This part bolts to a flat wall and holds a ball bearing insert, 200,000 a year. Heights are from the wall.

- Wall: four M10 bolts on a 70 mm square. Footprint up to 105 mm.
- Insert: hardened steel outer ring, a 52 mm sphere 17 mm wide, centred at 16 mm. It swivels 2 degrees each way, stays where it is put, and must be removable.
- Its inner ring is 33.8 mm across, with 0.6 mm chamfers, and reaches 19.8 mm ahead of centre and 14.3 behind.
- Set screws are turned by a 3.2 mm key from the side, at 30.8 mm.
- A 2 mm pin stands out of the sphere to radius 28 mm, at 12 mm. It must stop the ring creeping round.
- Grease: from an M6 nipple to a 1.5 mm channel round the ring, at 20.7 mm.

Load: 7 kN radial, 1.2 kN axial. Outdoors, -15 to 90 °C.

The ring must swivel, stay put and come out again, so the seat is a sphere in one piece of iron, turned 0.005 mm under the ring. Its mouths, about 49 mm, trap the ring. Two slots from the back, 23 mm wide and 58 mm across, admit the insert edgewise with 1.5 mm of side shift, which the long end of the inner ring needs to pass the mouth. The pin then stops against a slot wall.

Grey iron expands almost as the steel ring does, so the grip lasts to 90 °C. Green sand casting suits the number. It asks for draft, here 5 degrees on the sides and boss, and rounded edges. The cored back touches the wall on a rim and four feet.

The boss ends at 27 mm, about 2 mm below the key, and still clears it by about 0.9 mm at 2 degrees of tilt. Bolt pads are 14 mm high, with straight 12 mm holes. The M6 port opens into a 1.5 mm groove in the seat, opposite the ring's channel.

The part in CadQuery (millimetres):

```python
"""Housing."""

import math
import cadquery as cq

FLANGE, SIDE_DRAFT, EDGE_R = 95, 5, 1.5
BOLT_PITCH, BOLT_HOLE = 70, 12  # UCF 205 mounting face, ISO 3228; straight holes with no flare, so that M10 heads bear
EDGE_BREAK = 0.5  # both mouths of the bolt holes, and the outline of the mounting face
PANEL_H, PAD_H, BOSS_H, BALL_PLANE = 11, 14, 27, 16
PAD_W, PAD_FROM, PAD_TO, PAD_SLOPE, PAD_BLEND = 26, 10, 62, 20, 2  # along the diagonals
BOSS_D, BOSS_DRAFT, BOSS_BLEND, MOUTH_D = 66, 5, 1.8, 54
BACK_STOCK, CAST_BORE, WAIST_H, CORE_DRAFT = 2, 45, 22.5, 2
RIM_W, FOOT_W, FOOT_R, HOLLOW_R, HOLLOW_H, HOLLOW_DRAFT = 5.5, 25, 13, 2.5, 3, 10
RECESS_D, RECESS_H, FLOOR_R = 62, 8, 1.2
SLOT_W, SLOT_D, SLOT_R = 23, 58, 2.5
SLOT_H = BALL_PLANE + 1
SPHERE_D, SEAT_GRIP = 52, 0.005  # ISO 9628 insert; it is paired with a seat this much tighter, and swivels at about 6 N m
SEAT_D = SPHERE_D - SEAT_GRIP
GREASE_Z, GROOVE_W, GROOVE_D = 4.7, 1.5, 53.6  # grease groove, ahead of the ball plane
PORT_R, PORT_D, SPOT_D = 31.6, 6, 9  # M6 port for a DIN 71412 nipple; its spot face lies PORT_R from the seat's centre


def tan(degrees):
    return math.tan(math.radians(degrees))


PORT = cq.Plane((0, 0, BALL_PLANE), (0, 1, 0), (-1, 0, tan(BOSS_DRAFT)))  # square to the boss's wall


def housing_outside():
    """The housing's outside, from the mounting face up."""
    # Panels, diagonal bolt pads and boss, blended into each other
    pads = (
        cq.Workplane(origin=(0, 0, PANEL_H))
        .polarArray((PAD_FROM + PAD_TO) / 2, 45, 360, 4)
        .slot2D(PAD_TO - PAD_FROM, PAD_W)
        .extrude(PAD_H - PANEL_H, taper=PAD_SLOPE)
    )
    boss = (
        cq.Workplane(origin=(0, 0, PANEL_H))
        .circle(BOSS_D / 2)
        .extrude(BOSS_H - PANEL_H, taper=BOSS_DRAFT)
    )
    slopes = cq.selectors.BoxSelector(
        (-FLANGE, -FLANGE, PANEL_H + 0.1), (FLANGE, FLANGE, PAD_H - 0.1)
    )
    body = (
        cq.Workplane()
        .circle(FLANGE)
        .extrude(PANEL_H)
        .union(pads)
        .faces(slopes)
        .edges()
        .filter(lambda edge: edge.BoundingBox().zlen < 0.1)
        .fillet(PAD_BLEND)
        .union(boss)
        .faces("%CONE")
        .faces(">Z")
        .edges()
        .filter(lambda edge: edge.Center().z < PAD_H + 0.1)
        .fillet(BOSS_BLEND)
    )
    # Square outline
    square = cq.Sketch().rect(FLANGE, FLANGE).vertices().fillet((FLANGE - BOLT_PITCH) / 2)
    outline = cq.Workplane().placeSketch(square).extrude(BOSS_H + 1, taper=SIDE_DRAFT)
    body = (
        body.intersect(outline)
        .faces()
        .filter(lambda face: face.BoundingBox().zmin < 0.1)
        .edges()
        .filter(lambda edge: edge.BoundingBox().zmin > 0.1)
        .fillet(EDGE_R)
    )
    # Flared mouth
    mouth = cq.Solid.makeCone(
        CAST_BORE / 2, MOUTH_D / 2, BOSS_H - WAIST_H, cq.Vector(0, 0, WAIST_H)
    )
    return body.cut(cq.Workplane(obj=mouth)).faces(">Z").edges().fillet(EDGE_R)


def housing_inside():
    """The cast room in the housing's back."""
    # Hollow between the rim and four feet
    inset = BACK_STOCK * tan(HOLLOW_DRAFT)  # draft through the stock that is machined off the back
    width = FLANGE - 2 * (RIM_W + inset)
    foot = 2 * (FOOT_W + inset)
    hollow = (
        cq.Sketch()
        .rect(width, width)
        .rarray(FLANGE, FLANGE, 2, 2)
        .rect(foot, foot, mode="s")
        .reset()
        .vertices(cq.selectors.BoxSelector((-FOOT_W, -FOOT_W, -1), (FOOT_W, FOOT_W, 1)))
        .fillet(FOOT_R + inset)
        .reset()
        .vertices(">X or <X or >Y or <Y")
        .fillet(HOLLOW_R - inset)
        .reset()
    )
    room = (
        cq.Workplane()
        .placeSketch(hollow)
        .extrude(HOLLOW_H, taper=HOLLOW_DRAFT)
        .faces(">Z")
        .edges()
        .fillet(FLOOR_R)
    )
    # Round recess
    recess = (
        cq.Workplane(origin=(0, 0, HOLLOW_H))
        .circle(RECESS_D / 2)
        .extrude(RECESS_H - HOLLOW_H, taper=HOLLOW_DRAFT)
    )
    room = room.union(recess).faces(">Z").edges().fillet(FLOOR_R)
    # Two loading slots for the insert
    slots = (
        cq.Sketch()
        .circle(SLOT_D / 2)
        .rect(SLOT_W, FLANGE, mode="i")
        .vertices()
        .fillet(SLOT_R)
        .reset()
    )
    loading = (
        cq.Workplane(origin=(0, 0, RECESS_H))
        .placeSketch(slots)
        .extrude(SLOT_H - RECESS_H, taper=CORE_DRAFT)
    )
    room = room.union(loading).faces(">Z").edges().fillet(FLOOR_R)
    # Rough bore
    depth = WAIST_H - RECESS_H
    bore = cq.Solid.makeCone(
        CAST_BORE / 2 + depth * tan(CORE_DRAFT), CAST_BORE / 2, depth, cq.Vector(0, 0, RECESS_H)
    )
    return room.union(cq.Workplane(obj=bore))


housing = housing_outside().cut(housing_inside())
# Spherical seat with its grease groove
housing = housing.cut(
    cq.Workplane(origin=(0, 0, BALL_PLANE)).sphere(SEAT_D / 2)
).cut(
    cq.Workplane(origin=(0, 0, BALL_PLANE + GREASE_Z)).cylinder(GROOVE_W, GROOVE_D / 2)
)
# Bolt holes
housing = (
    housing.copyWorkplane(cq.Workplane(origin=(0, 0, BOSS_H)))
    .rarray(BOLT_PITCH, BOLT_PITCH, 2, 2)
    .hole(BOLT_HOLE)
    .edges("%CIRCLE")
    .filter(lambda edge: abs(edge.radius() - BOLT_HOLE / 2) < 1e-4)
    .chamfer(EDGE_BREAK)
    .faces("<Z")
    .wires(cq.selectors.AreaNthSelector(-1))
    .edges()
    .chamfer(EDGE_BREAK)
)
# Grease port and its spot face
spot = cq.Workplane(PORT).workplane(offset=PORT_R).circle(SPOT_D / 2).extrude(SPOT_D)
port = cq.Workplane(PORT).workplane(offset=PORT_R / 2).circle(PORT_D / 2).extrude(PORT_R / 2)

result = housing.cut(spot).cut(port)
```
